A magazine in a tape library is locked by a lever on the case's side wall. Measure from the lever's pivot, a 4.2 mm post that stands 3 mm out of the wall; forward is towards the operator.

The magazine carries a lug whose front face stops 43.7 mm forward, with its top 3.3 mm above the pivot and its rear end 33.7 mm forward. Pushed home, the lug must lift the lever by itself; after that the lever has to hold it against a 100 N tug. A solenoid's 2.5 mm cross pin, 18 mm above the pivot, moves 2.8 mm to the rear to release it, and its spring returns it. In a power cut a 2 mm pin pushed in from the front, 5.5 mm above the pivot, must do the same. A second 4.2 mm post 22 mm forward is there to limit the swing. Yearly need: 6,000.

The lever is flat and works in one plane, so it is laser-cut from 2.5 mm stainless 304 and tumbled; 6,000 a year pay for no die. The 3 mm post leaves it room to swing freely.

The hook's face stands 44.4 mm forward, 0.7 mm clear of the lug, and reaches 1 mm below the pivot. That is 4.3 mm of overlap. The pin's 2.8 mm on an 18 mm arm turns the lever 9 degrees, which raises the hook's tip about 7 mm and clears the lug by 2.7 mm.

Ahead of the hook a ramp rises 11 mm in 14. The arriving lug rides under it, and so does the emergency pin.

The tug passes close to the pivot, so it hardly turns the lever. The neck is 9 mm deep; with the load at the hook's tip it sees 100 / 22.5 + 100 x 9.5 / 33.8 = 33 MPa. An upright slot takes the cross pin, and a second slot round the other post ends the swing.

The model, in FreeCAD:

```python
"""Pawl. Its nose ramp is met by the lug, or by a pin through the front, which the rounded front edge of the case's side wall leads onto it."""

from math import cos, radians, sin
import FreeCAD as App
import Part
from FreeCAD import Vector

STANDOFF_D = 4.2
PAWL_AT, PAWL_T, PAWL_LIFT, PAWL_STOP, PAWL_ARM, LUG_Y = (64, 64), 2.5, 9, 22, 18, 20.3


def slot(length, width, y, z, angle=0):
    """Cutter for an upright slot centred on y, z and turned about X by angle."""
    r, h = width / 2, (length - width) / 2
    a, b, c, d = [Vector(-PAWL_T, *p) for p in [(r, -h), (r, h), (-r, h), (-r, -h)]]
    wire = Part.Wire([
        Part.LineSegment(a, b).toShape(),
        Part.Arc(b, Vector(-PAWL_T, 0, h + r), c).toShape(),
        Part.LineSegment(c, d).toShape(),
        Part.Arc(d, Vector(-PAWL_T, 0, -h - r), a).toShape(),
    ])
    cutter = Part.Face(wire).extrude(Vector(2 * PAWL_T, 0, 0))
    cutter.rotate(Vector(0, 0, 0), Vector(1, 0, 0), angle)
    cutter.translate(Vector(0, y, z))
    return cutter


hook = LUG_Y - 0.7 - PAWL_AT[0]
outline = [(hook, 4), (hook, -1), (hook - 3, -1), (hook - 17, 10), (hook - 17, 13), (-5, 13), (-5, PAWL_ARM + 6), (5, PAWL_ARM + 6), (5, -9), (-29, -9), (-29, 4)]
points = [Vector(-PAWL_T / 2, y, z) for y, z in outline]
pawl = Part.Face(Part.makePolygon(points + points[:1])).extrude(Vector(PAWL_T, 0, 0))
# the edges across the thickness are the ones centred on x = 0
corners = [e for e in pawl.Edges if abs(e.CenterOfMass.x) < 0.1 and abs(e.CenterOfMass.y - hook) > 0.1]
pawl = pawl.makeFillet(1, corners)

tilt = PAWL_LIFT / 2
stop_w = STANDOFF_D + 0.25
holes = [
    Part.makeCylinder(STANDOFF_D / 2 + 0.12, 2 * PAWL_T, Vector(-PAWL_T, 0, 0), Vector(1, 0, 0)),
    slot(4.2, 2.7, 0, PAWL_ARM),
    slot(PAWL_STOP * radians(PAWL_LIFT) - 0.2 + stop_w, stop_w, -PAWL_STOP * cos(radians(tilt)), -PAWL_STOP * sin(radians(tilt)), tilt),
]

result = pawl.cut(holes)
Part.show(result)
```
